Background: a tracked vehicle's suspension arm swings on a steel shaft in a housing through the hull side. Two of these parts, one at each end of the housing, carry the shaft.

Requirements:
- Housing: 130 mm bore, 220 mm long, with a grease nipple 24 mm in from its outer end.
- Shaft: 109.85 mm diameter.
- Outer end: the end face of the shaft's splined head, 152 mm across, turns 7 mm from the housing. Inner end: a 140 mm locknut turns 6.5 mm from it.
- Load: up to 300 kN across the shaft, at the outer end, when the wheel reaches its stop.
- Motion: slow swinging through 28°, with some side thrust.
- Mud and wash water reach the outer end and must stay out.
- The same part has to serve both ends. 48 are needed a year.

Slow swinging under high load suits greased phosphor bronze. It is turned from hollow bar, since the middle would otherwise become swarf. A length of 60 mm gives 300,000 / (110 x 60) = 45 N/mm² at the stop.

A 6 mm flange of 146 mm diameter takes the side thrust. It leaves 1 mm to the shaft's head and 0.5 mm to the locknut. Its face has a recess 120 mm across and 4 mm deep for a dust seal, so the seal needs no part of its own to hold it.

The outside is 0.08 mm over the housing's bore, for a press fit, and tapers over its first 3 mm to start straight. The bore is turned 0.08 mm large because it closes as the bush goes in. A 7 mm hole, 24 mm from the flange, lies under the nipple. From the hole alone, the grease would have no sure way on to the inner bush. Out to the seal, whose lip lets old grease go, it has 25 mm of running gap to pass; inward it would have 36 mm to the space between the bushes, and another 61 mm through the inner one.

So the bore has a groove 6 mm wide and 2 mm deep, from the hole to the end away from the flange. In the outer bush it leads the grease into the housing, and in the inner one on to 24 mm from the flange, which leaves 25 mm of running gap there too. It is slotted from the open end, and the hole gives the tool its run-out. Both bushes go in with the hole on the nipple's side, a quarter turn from the wheel's load.

The model, in build123d:

```python
"""Trunnion bush. The outer one's hole lies under the housing's nipple. The groove leads the grease on through the housing and into the inner one."""

from math import acos, sin, tan
from build123d import *

def rounded_edges(corners, closed=True):
    """Lines through corners (u, v); a third number rounds that corner."""
    points, ends = [Vector(*c[:2]) for c in corners], []
    for k, (p, corner) in enumerate(zip(points, corners)):
        if len(corner) < 3 or not corner[2]:
            ends.append((p, None, p))
            continue
        a, b = (points[k - 1] - p).normalized(), (points[(k + 1) % len(points)] - p).normalized()
        half = acos(a.dot(b)) / 2
        ends.append((p + a * (corner[2] / tan(half)), p + (a + b).normalized() * (corner[2] / sin(half) - corner[2]), p + b * (corner[2] / tan(half))))
    edges = []
    for k, (first, middle, last) in enumerate(ends):
        if middle is not None:
            edges.append(Edge.make_three_point_arc(first, middle, last))
        if closed or k < len(ends) - 1:
            edges.append(Edge.make_line(last, ends[(k + 1) % len(ends)][0]))
    return edges


def outline(*corners, mode=Mode.ADD):
    add(Face(Wire(rounded_edges(corners))), mode=mode)


def drill(diameter, depth, places):
    """Holes down from places (u, v, z), or along the -z of Locations."""
    with Locations(*places):
        Cylinder(diameter / 2, depth, align=(Align.CENTER, Align.CENTER, Align.MAX), mode=Mode.SUBTRACT)


def facing(origin, z_way, x_way=None):
    x_way = x_way or ((0, 1, 0) if z_way[0] else (1, 0, 0))
    return Location(Plane(origin, x_dir=x_way, z_dir=z_way))


def front(x, y=0, z=0):
    """A place at (x, y, z) whose own z points along +x; a hole drilled there runs toward -x."""
    return facing((x, y, z), (1, 0, 0))


DUST_SEAL = (5, 4)
PRESS = 0.08  # interference in the housing, and what the bore is turned large
LEAD = 1  # lead-in chamfers
HOUSING_BORE = 130
GREASE_AT = -24
GROOVE = (6, 2)  # width and depth of the grease groove
TRUNNION = 110
BUSH_FLANGE = 6


def flanged_bush(bore, seat, flange, length):
    """The flange, above z = 0, is the joint's thrust washer and holds its dust seal. The bore closes to size as the bush is pressed in."""
    r, outer, seal, floor = (bore + PRESS) / 2, (seat + PRESS) / 2, bore / 2 + DUST_SEAL[0], BUSH_FLANGE - DUST_SEAL[1]
    with BuildPart() as p:
        with BuildSketch(Plane.XZ):
            outline((r, -length), (outer - LEAD, -length), (outer, 3 * LEAD - length), (outer, 0), (flange / 2, 0),
                    (flange / 2, BUSH_FLANGE), (seal, BUSH_FLANGE), (seal, floor), (r + LEAD, floor), (r, floor - LEAD))
        revolve(axis=Axis.Z)
    return p.part


with BuildPart() as p:
    add(flanged_bush(TRUNNION, HOUSING_BORE, 146, 60))
    drill(7, HOUSING_BORE / 2, [front(HOUSING_BORE / 2 + 1, 0, GREASE_AT)])
    with Locations((0, 0, GREASE_AT)):  # the groove, from the hole out through the end away from the flange
        Box((TRUNNION + PRESS) / 2 + GROOVE[1], GROOVE[0], 60, align=(Align.MIN, Align.CENTER, Align.MAX), mode=Mode.SUBTRACT)

result = p.part
```
